- Sits between a gripping jaw and its exchangeable tooth plate, and passes the roll's pull from one to the other.
- Datum: upper dowel, on the centreline; up is positive.
- Two hardened 8 mm dowels, 12 long, at 0 and −121. They must stay in this part when the teeth come off. They stand out 3 mm into the tooth plate and 4 mm through the jaw, which is 3 thick.
- Four M6 screws pass through at 29, −29, −82 and −145.
- Jaw: flat for 21 mm of its width, from 84 to −159.
- Tooth plate: 3 thick, 38 across its teeth, which are 3.5 deep along both edges and need free space behind them. It stands 5 mm off the jaw.
- Load: 2.45 kN along the jaw from a hanging roll; 5.1 kN of clamping through the thickness.
- 60 a year.

The dowels carry the pull, so this strip must grip them and hold them square. Each takes half of 2.45 kN: the teeth push it down and the jaw holds it up, 8 mm apart from mid-plate to mid-plate, which makes a couple of 1,225 × 8 = 9,800 N·mm. The hole's wall, 4.5 mm deep below its lead-in, takes this as two opposite forces 2.25 mm apart: 9,800 / 2.25 = 4,360 N, each on 8 × 2.25 mm, or 242 MPa. Ordinary 304 plate yields at about 210 MPa and bears some 1.5 times that, 315 MPa, round a tight pin. So 5 mm of it holds, with a margin of 1.3, though the hole's edges may bed in a little first. The holes are reamed 0.04 mm under size and the dowels pressed in, so they stay put while the teeth are changed.

The strip is 19 mm wide. That sits within the jaw's flat and stops 6 mm short of the tooth roots on each side, so the teeth can sink into a core. It is 240 mm long and backs the teeth down to −159, where the jaw's full flat ends.

The screws get 6.6 mm clearance holes, because locating is not their task. Everything but the two reamed holes comes straight off the laser.

The part in CadQuery (millimetres):

```python
"""Tooth spacer. x runs up the jaw, with the upper dowel at x = -119; z runs from the tooth plate's face (0) to the jaw's (5)."""

import cadquery as cq

LEAD_IN = 0.5
PRESS = 0.04  # interference of the pressed dowels
JAW_END = -278
TOOTH_SPACER_T, TOOTH_SPACER_W, TOOTH_SPACER_TOP = 5, 19, -38
KEY_Z = (-119, -240)
KEY_D = 8
KNOB_SCREW_Z = (-90, -148, -201, -264)  # uneven, so that the teeth go on one way up only
CLEAR = {3: 3.2, 4: 4.5, 5: 5.5, 6: 6.6, 8: 9, 10: 10.5}

key_bore = KEY_D - PRESS

spacer = (
    cq.Workplane("XY", origin=(JAW_END, 0, 0))
    .box(TOOTH_SPACER_TOP - JAW_END, TOOTH_SPACER_W, TOOTH_SPACER_T, centered=(False, True, False))
    .edges("|Z")
    .fillet(3)
    .faces(">Z")
    .workplane(origin=(0, 0, TOOTH_SPACER_T))
    .pushPoints([(z, 0) for z in KNOB_SCREW_Z])
    .hole(CLEAR[6])
    .faces(">Z")
    .workplane(origin=(0, 0, TOOTH_SPACER_T))
    .pushPoints([(z, 0) for z in KEY_Z])
    .cskHole(key_bore, key_bore + 2 * LEAD_IN, 90)
)

result = spacer
```
